- Takes power from an upright splined shaft at any height and passes it to a level shaft, while the slide that carries it feeds up or down. Distances are from the point where the axes cross.
- Mate: a straight mitre gear, 24 teeth, module 6, 30 mm face, running at equal speed.
- Upright shaft: ISO 14 spline 8 × 52 × 60, with 10 mm teeth and 0.06 mm undersize. The gear slides 660 mm along it under load.
- Carrier: two 6016 bearings (80 × 125 × 22 mm) at 112 to 134 and 178 to 200 mm. Only their inner rings, 94 mm across, may be touched.
- A KMK16 locknut (M80 × 2, 18 mm wide), held by its own locking insert, bears on the upper inner ring from 200 mm on. No spacer stands between the inner rings, so it is tightened only until the bearings have no play.
- Torque: 108 N m at the motor × 2.5 × 74/46 = 434 N m.
- 20 a year, so no special cutters.

Gear and sleeve are one piece, because the torque then crosses no joint between the teeth and the spline.

- **Spline:** it runs the whole 164 mm from the gear's front to the end of the sleeve. The pressure is 434/0.028/(8 × 4 × 164) = 3 MPa, low enough to slide under load. At a friction of 0.1 it holds the slide back by about 1.6 kN.
- **Bearing seat:** 80.01 mm, ground. The 92 mm hub behind the teeth makes a shoulder that touches only the inner ring.
- **Thread:** M80 × 2 at the end, behind an undercut. There 8.5 mm of wall remains over the spline.
- **Steel:** 16MnCr5, case-hardened for the teeth and the sliding flanks. The thread is left soft, as a hardened one would be brittle.
- **Making:** turned, threaded and broached. The teeth are cut on five axes, which needs no special cutter.

The part in CadQuery (millimetres):

```python
"""Sliding bevel."""

from math import acos, cos, degrees, pi, radians, sin, sqrt, tan
import cadquery as cq

SIDES = (-1, 1)


def polar(radius, angle):
    return radius * cos(radians(angle)), radius * sin(radians(angle))


SPLINE = (8, 52, 60, 10)
K5 = 0.01
CORNER_R = 0.5  # in the corners of the spline's slots
PRESSURE, BACKLASH = radians(20), 0.05  # each tooth is thinned by this share of a module
BEVEL_TEETH = 24
DRIVE_BEVEL = (6, 30, 54)  # module, face, front
BRACKET_DECK = (112, 200)
SLIDING_END = 218


def around(solid, count, start=0):
    """Copies of a solid, evenly spaced about the z axis."""
    return cq.Workplane().newObject(
        [solid.rotate((0, 0, 0), (0, 0, 1), start + 360 * k / count) for k in range(count)]
    )


def spline_slots(length, size=SPLINE):
    """The slots of an ISO 14 straight spline, without its minor bore."""
    count, minor, major, width = size
    inner, outer = minor / 2 - 6, sqrt((major / 2) ** 2 - (width / 2) ** 2)
    slot = (
        cq.Workplane("XY")
        .moveTo(inner, -width / 2)
        .lineTo(outer, -width / 2)
        .threePointArc((major / 2, 0), (outer, width / 2))
        .lineTo(inner, width / 2)
        .close()
        .extrude(length)
        .edges("|Z")
        .edges(">X")
        .fillet(CORNER_R)
    )
    return around(slot.val(), count)


def half_tooth(module, teeth, radius, shift=0, thinning=BACKLASH):
    """Half the angle that a 20 degree involute tooth takes at a radius."""
    def involute(angle):
        return tan(angle) - angle
    pitch = module * teeth / 2
    thick = module * (pi / 2 + 2 * shift * tan(PRESSURE) - thinning)
    return degrees(thick / 2 / pitch + involute(PRESSURE) - involute(acos(min(1, pitch * cos(PRESSURE) / radius))))


# A straight mitre gear with its apex at the origin
module, face, front = DRIVE_BEVEL
pitch, lean = module * BEVEL_TEETH / 2, sqrt(0.5)
cone, toe = pitch / lean, 1 - face * lean / pitch
tip, root = [(pitch + h * lean, pitch - h * lean) for h in (module, -2 * module)]


def tooth_gap():
    """The space between two teeth, lofted towards the apex."""
    virtual = BEVEL_TEETH / lean
    flank = [polar(r, 180 / virtual - half_tooth(module, virtual, r, -0.03)) for r in (cone - module, cone, cone + 1.2 * module)]
    floor = cone - 1.4 * module  # of the fully rounded root
    sections = []
    for size in (toe - 0.05, 1.05):
        left, right = [[(u * size, s * v * size) for u, v in flank] for s in SIDES]
        back_cone = cq.Plane(origin=(0, 0, 2 * pitch * size), xDir=(1, 0, -1), normal=(1, 0, 1))
        sections.append(
            cq.Workplane(back_cone)
            .moveTo(*left[0])
            .threePointArc(left[1], left[2])
            .lineTo(*right[2])
            .threePointArc(right[1], right[0])
            .threePointArc((floor * size, 0), left[0])
            .close()
            .val()
        )
    return cq.Solid.makeLoft(sections, True)


hub_r, hub_fillet = 92 / 2, 2
bore_r, seat_r, thread_r = SPLINE[1] / 2, (80 + K5) / 2, 80 / 2
shoulder, thread_pitch, edge = BRACKET_DECK[1] - 3, 2, 1
relief_r = thread_r - 0.75 * thread_pitch  # a DIN 76 undercut
relief_end = shoulder + 2 * thread_pitch

gear = (
    cq.Workplane("XZ")
    .moveTo(bore_r, front)
    .lineTo(2 * pitch * toe - front, front)
    .lineTo(tip[0] * toe, tip[1] * toe)
    .lineTo(*tip)
    .lineTo(*root)
    .lineTo(hub_r + hub_fillet, root[1])
    .tangentArcPoint((hub_r, root[1] + hub_fillet), relative=False)
    .lineTo(hub_r, BRACKET_DECK[0])
    .lineTo(seat_r, BRACKET_DECK[0])
    .lineTo(seat_r, shoulder)
    .lineTo(relief_r, shoulder)
    .lineTo(relief_r, relief_end)
    .lineTo(thread_r, relief_end)
    .lineTo(thread_r, SLIDING_END - edge)
    .lineTo(thread_r - edge, SLIDING_END)
    .lineTo(bore_r, SLIDING_END)
    .close()
    .revolve(360, (0, 0, 0), (0, 1, 0))
)
gear = gear.cut(around(tooth_gap(), BEVEL_TEETH, start=180 / BEVEL_TEETH))
gear = gear.cut(spline_slots(SLIDING_END))

result = gear
```
